- Job: the rocking beam that joins the front and middle wheels on a rover's left side.
- Datum: its pivot; x aft along the beam's top, y up, in mm.
- It swings ±35° between two faces 25.4 apart. A 1.0 mm bush flange stands on each side of it, with 0.4 play in all.
- A 13 mm hub for the bushes is pressed through it at the pivot.
- Front: the steering foot's 20 mm thick tongue goes inside, with M3 threads from both sides at (-141, 2) and (-132, -7).
- Rear: the middle wheel's strut fits up inside it and is held from above by M3 screws at x = 39 and 53. Its seat lies 10.5 above the pivot.
- Worst bending: 35 N upward at the front wheel, while the beam's top rests on a stop 26 ahead of the pivot. The beam then stands 31° nose up; measured level, the wheel is 217 ahead of the pivot and the section at the stop 22.
- Dusty, rocky ground; two a year.

Both wheel mounts go inside the beam, so it wants to be a channel that opens downward. The gap, less flanges and play, makes it 23 mm wide. In 1.5 mm sheet that leaves the 20 mm inside which the tongue needs.

I laser-cut it from 5052-H32 and fold it twice. The inner web is only 27 mm deep and is folded first, which leaves a gooseneck punch room for the second fold. A straight punch would hit it, as its edge comes 4 mm past the punch's centre line. The outer web goes down to about 25 mm below the pivot, where the beam is deepest, and tapers toward both ends.

On the stop, the moment is 35 × (217 - 22) = 6.8 N m. The section there has about 580 mm³, so it sees 12 MPa. Three holes ahead of the pivot take out some mass.

The hub's seat is reamed through both webs after folding, so that it is in line.

CAD program (build123d, mm):

```python
"""Left bogie beam."""

import math
from build123d import *

WHEEL_D = 130  # over the cleats
AXLE_Z = WHEEL_D / 2
FRONT_X = -255
CORNER_Y = 150  # steering axes
LINK_Y = 125  # middle plane of rocker and bogie
SPLAY = 25  # the link ends turn outward by this angle
BOGIE_X, BOGIE_Z = -52, 153
STEER_Z = 161  # seat of the steering housings
SIDES = (-1, 1)
CLEAR = {2: 2.4, 2.5: 2.9, 3: 3.4, 4: 4.5, 5: 5.5}
SHEET = 1.5  # links, chassis and brackets; inside bends have a radius of one thickness
HEAD_SCREW_X = 7
BOGIE_W = 23
KINK = (CORNER_Y - LINK_Y) / math.sin(math.radians(SPLAY))  # from the steering axis to the link's middle plane
TONGUE_SCREWS = [(8.5, 13), (18, 5)]
FRONT_TONGUE_Z = 132 - STEER_Z
LINK_HUB_D = 13
BOGIE_SLOPE = 4
BOGIE_TOP = 12
BOGIE_BOTTOM = [(-146, -12), (0, -25), (63, -21)]
BOGIE_INNER = 27  # depth of the inner web, which has to clear the punch
BOGIE_HOLES = [((-119, -2), 8), ((-95, -3), 7), ((-71, -4), 6)]
HIGH = (Align.CENTER, Align.CENTER, Align.MAX)


def flat(v):
    return (v.X, v.Y)


def outline(points, at=Plane.XY):
    """A face through these corners; a third number rounds a corner."""
    face = Face(Wire.make_polygon([Vector(p[0], p[1]) for p in points]))
    for p in points:
        if len(p) > 2:
            face = face.fillet_2d(p[2], [face.vertices().sort_by_distance((p[0], p[1], 0))[0]])
    return at * (face if face.normal_at().Z > 0 else -face)


def strip(points, t, r, at):
    """The section of a folded strip along this middle line, with bends of inside radius r."""
    line = [Vector(*p) for p in points]
    ways = [(b - a).normalized() for a, b in zip(line, line[1:])]
    edges = {1: [], -1: []}
    for p, before, after in zip(line, [ways[0], *ways], [*ways, ways[-1]]):
        across = (before + after).normalized().rotate(Axis.Z, 90)
        across *= t / 2 / across.dot(before.rotate(Axis.Z, 90))
        turn = before.cross(after).Z
        for side in edges:
            edges[side].append(flat(p + across * side) + ((r if turn * side > 0 else r + t,) if abs(turn) > 1e-6 else ()))
    return outline(edges[-1] + edges[1][::-1], at)


def seat(point, way):
    """A place whose z axis points this way."""
    return Plane(Vector(point), z_dir=Vector(way)).location


MIDDLE_AXLE = Vector(-BOGIE_X, AXLE_Z - BOGIE_Z).rotate(Axis.Z, -BOGIE_SLOPE)  # on the bogie
KINK_X = KINK * math.cos(math.radians(SPLAY))
BOGIE_FOOT_SCREWS = [flat(Vector(FRONT_X + KINK_X + x - BOGIE_X, STEER_Z + FRONT_TONGUE_Z + z - BOGIE_Z).rotate(Axis.Z, -BOGIE_SLOPE)) for x, z in TONGUE_SCREWS]

half, (front, low, rear) = (BOGIE_W - SHEET) / 2, BOGIE_BOTTOM
with BuildPart() as beam:
    extrude(strip([(-half, BOGIE_TOP - BOGIE_INNER), (-half, BOGIE_TOP - SHEET / 2), (half, BOGIE_TOP - SHEET / 2), (half, low[1])], SHEET, SHEET, Plane.ZY), -front[0], both=True)
    extrude(outline([(*front, 2), (*low, 60), (*rear, 8), (rear[0], BOGIE_TOP + 1), (front[0], BOGIE_TOP + 1)]), BOGIE_W, both=True, mode=Mode.INTERSECT)
    with BuildSketch():
        Circle(LINK_HUB_D / 2)
        with Locations(*BOGIE_FOOT_SCREWS):
            Circle(CLEAR[3] / 2)
        for at, d in BOGIE_HOLES:
            with Locations(at):
                Circle(d / 2)
    extrude(amount=BOGIE_W, both=True, mode=Mode.SUBTRACT)
    with Locations(*[seat((MIDDLE_AXLE.X + x * HEAD_SCREW_X, BOGIE_TOP, 0), (0, 1, 0)) for x in SIDES]):
        Cylinder(CLEAR[3] / 2, SHEET, align=HIGH, mode=Mode.SUBTRACT)

result = beam.part
```
